A short level arm joins a moving mast to an antenna head of 3 kg. The mast's face and the head's back plate are flat, upright and 130 apart, and both have M5 clearance holes in a 50 x 30 pattern, wide side level. Three cables of 3 to 3.5 mm run from an 18 mm hole in the mast to a hole in the back plate, both in the middle of the pattern. The arm travels up and down in a slot 120 wide whose edges must stay 25 away for fingers. Under it a stick-on safety strip, 90 x 20, begins 2 from the mast; its two leads leave upward, 15 to each side of its middle, one for the mast and one for the head. Painted white, seen by the public. 40 a year.

Cables through the middle call for a hollow section, and the finger gap allows at most 70 of width. A stock 60 x 40 x 2 aluminium tube leaves 30 on each side.

The tube needs no flanges. Four long M5 studs run inside it, one near each corner, and clamp it end to end between mast and back plate. The 50 x 30 pattern fits: the inside is 56 x 36, which leaves 0.5 beside each stud. The head's weight at about 147 from the mast gives 4.3 N m, or some 62 N on each upper stud, far below its preload, so the joint stays closed.

What remains is a square saw cut at each end, as the ends set the head's angle, and two 6 mm holes in the underside at 32 and 62 from the mast for the strip's leads. Powder coating matches the covers.

The part in build123d (millimetres):

```python
"""Upper arm. z runs from the mast's face, z = 0, to the head; y is up, so AISLE points down here."""

from build123d import *

BASE_SIDE = 245
FINGER = 25  # the least gap, within a hand's reach, between a lift and an edge that it passes, ISO 13854
LIFT_AT = ((0, 54), (120, 104))
RAIL_FACE = 22
RUNNER_H = 28
PLATE_Y = RAIL_FACE + RUNNER_H
PLATE_T = 6
MAST = (70, 30)
STEM = (60, 40)
STEM_WALL = 2
HEAD_Y = BASE_SIDE + FINGER
ARM_EDGE_L, ARM_EDGE_START, ARM_EDGE_LEADS, ARM_EDGE_HOLE = 90, 2, 30, 6  # safety strip under the arm: length, distance from the mast, spacing of its leads, their holes
STEM_ROOTS = (LIFT_AT[0][1] + PLATE_Y + PLATE_T + MAST[1], LIFT_AT[1][1] + PLATE_Y + PLATE_T)
HIGH = (Align.CENTER, Align.CENTER, Align.MAX)
AISLE = (0, -1, 0)
SHELF = (0, 1, 0)
SIDES = (-1, 1)  # toward the mast and toward the head


def seat(point, way):
    """A place whose z points that way."""
    return Plane(origin=point, z_dir=way).location


def bore(points, way, d, depth):
    """Holes that enter a face which looks that way."""
    with Locations(*[seat(p, way) for p in points]):
        Cylinder(d / 2, depth, align=HIGH, mode=Mode.SUBTRACT)


CABLE_HOLE = 18
STEM_INLET = 22
ARM_EDGE_AT = ARM_EDGE_START + ARM_EDGE_L / 2
ARM_EDGE_HOLES = [(0, -STEM[1] / 2, ARM_EDGE_AT + s * ARM_EDGE_LEADS / 2) for s in SIDES]
lift = 0

with BuildPart() as arm:
    with BuildSketch():
        RectangleRounded(*STEM, STEM_WALL + 0.5)
        RectangleRounded(STEM[0] - 2 * STEM_WALL, STEM[1] - 2 * STEM_WALL, 0.5, mode=Mode.SUBTRACT)
    extrude(amount=HEAD_Y - STEM_ROOTS[lift])
    if lift:
        bore([(0, STEM[1] / 2, STEM_INLET)], SHELF, CABLE_HOLE, STEM_WALL)
    else:
        bore(ARM_EDGE_HOLES, AISLE, ARM_EDGE_HOLE, STEM_WALL)

result = arm.part
```
